A forearm crutch for exoskeleton users has a handle that stands out square from its tube. This piece joins the two. Datum: where the handle's axis meets the tube's axis.

- Crutch tube: 25 mm, 1.3 mm wall, running through, cross-drilled for an M4 screw 21 mm below the datum.
- Handle tube: 22 mm outside, starting 15 mm ahead of the datum and ending at 140. It is cross-drilled for a 4 mm pin at 30. The rubber grip begins at 42.
- A button lead in a 4.8 mm sleeve runs from the handle straight through the crutch tube to a box behind.
- A plastic housing, 36 mm wide, surrounds the joint. Its own screws leave room from 42 mm below to 32 mm above.
- Load: 800 N down, anywhere on the handle, in a stumble.
- Rain, sweat, knocks.
- 120 a year.

At the handle's tip, 800 N makes 112 N m about the crutch tube, too much to trust to a plastic housing. So the two tubes meet in metal: a lug milled from 6061 plate, bored from two sides and anodised.

It grips the crutch tube over 58 mm, from 32 below the handle's axis to 26 above. The longer part is below, where a gusset runs up under the handle's socket. The socket is 27 mm deep, with nearly 4 mm of wall above and below the handle. Both bores have 0.1 mm of play; in the handle's it leaves room for glue, and a pressed 4 mm pin secures it.

An M4 cross screw keeps the lug from sliding down. In double shear it sees 800 / (2 × 8.8) = 45 MPa. The lug is 29 mm thick, so it stays inside the housing with about 2 mm of wall beside the tube. A 5 mm hole on the handle's axis takes the lead's sleeve.

The model, in FreeCAD:

```python
"""Handle lug. Carries the handle on the tube, metal to metal."""

import FreeCAD as App
import Part
from FreeCAD import Vector

OUTER_TUBE = (25, 1.3)
HANDLE_TUBE = (22, 2)
HANDLE_FROM = 15
GRIP_SOCKET = 42
GRIP_D = 30
LUG_Z, LUG_HALF, LUG_SCREW, HANDLE_PIN_X, HANDLE_PIN = (-32, 26), 15.5, -21, 30, (4, 28)  # the handle's lug
CROSS_GRIP = 29
GLUE_PLAY = 0.1
CLEARANCE = {2: 2.4, 2.5: 2.9, 3: 3.4, 4: 4.5, 5: 5.5, 6: 6.6, 8: 9}
LEAD_IN = 0.4


def bore(d, start, end):
    return Part.makeCylinder(d / 2, (end - start).Length, start, end - start)


def lead_in(d, mouth, way):
    """The chamfer at the mouth of a bore that runs from mouth toward way."""
    return Part.makeCone(d / 2 + LEAD_IN, d / 2, LEAD_IN, mouth, way)


def corners(shape, test):
    """The edges along Z, halfway up at z = 0, that pass the test."""
    return [e for e in shape.Edges if near(e.CenterOfMass.z, 0) and test(e.CenterOfMass.x, e.CenterOfMass.y)]


def near(a, b):
    return abs(a - b) < 0.01


WIRE_HOLE = 5


def lug_body():
    """X ahead, Y up the tube; a gusset stands under the handle's socket."""
    low, top = LUG_Z
    points = [(-LUG_HALF, low), (LUG_HALF, low), (GRIP_SOCKET, -GRIP_D / 2), (GRIP_SOCKET, GRIP_D / 2), (LUG_HALF, GRIP_D / 2), (LUG_HALF, top), (-LUG_HALF, top)]
    outline = Part.makePolygon([Vector(x, y, -CROSS_GRIP / 2) for x, y in points + points[:1]])
    body = Part.Face(outline).extrude(Vector(0, 0, CROSS_GRIP))
    body = body.makeFillet(6.5, corners(body, lambda x, y: near(x, LUG_HALF) and near(y, GRIP_D / 2)))
    return body.makeFillet(2, corners(body, lambda x, y: near(x, GRIP_SOCKET)))


tube, handle = OUTER_TUBE[0] + GLUE_PLAY, HANDLE_TUBE[0] + GLUE_PLAY
lug = lug_body()
lug = lug.cut(bore(tube, Vector(0, LUG_Z[1], 0), Vector(0, LUG_Z[0], 0)))
lug = lug.cut(lead_in(tube, Vector(0, LUG_Z[1], 0), Vector(0, -1, 0)))
lug = lug.cut(bore(handle, Vector(HANDLE_FROM, 0, 0), Vector(GRIP_SOCKET, 0, 0)))
lug = lug.cut(lead_in(handle, Vector(GRIP_SOCKET, 0, 0), Vector(-1, 0, 0)))
lug = lug.cut(bore(WIRE_HOLE, Vector(-LUG_HALF, 0, 0), Vector(HANDLE_FROM, 0, 0)))
lug = lug.cut(bore(CLEARANCE[4], Vector(0, LUG_SCREW, -CROSS_GRIP), Vector(0, LUG_SCREW, CROSS_GRIP)))
lug = lug.cut(bore(HANDLE_PIN[0], Vector(HANDLE_PIN_X, 0, -CROSS_GRIP), Vector(HANDLE_PIN_X, 0, CROSS_GRIP)))

result = lug
Part.show(result)
```
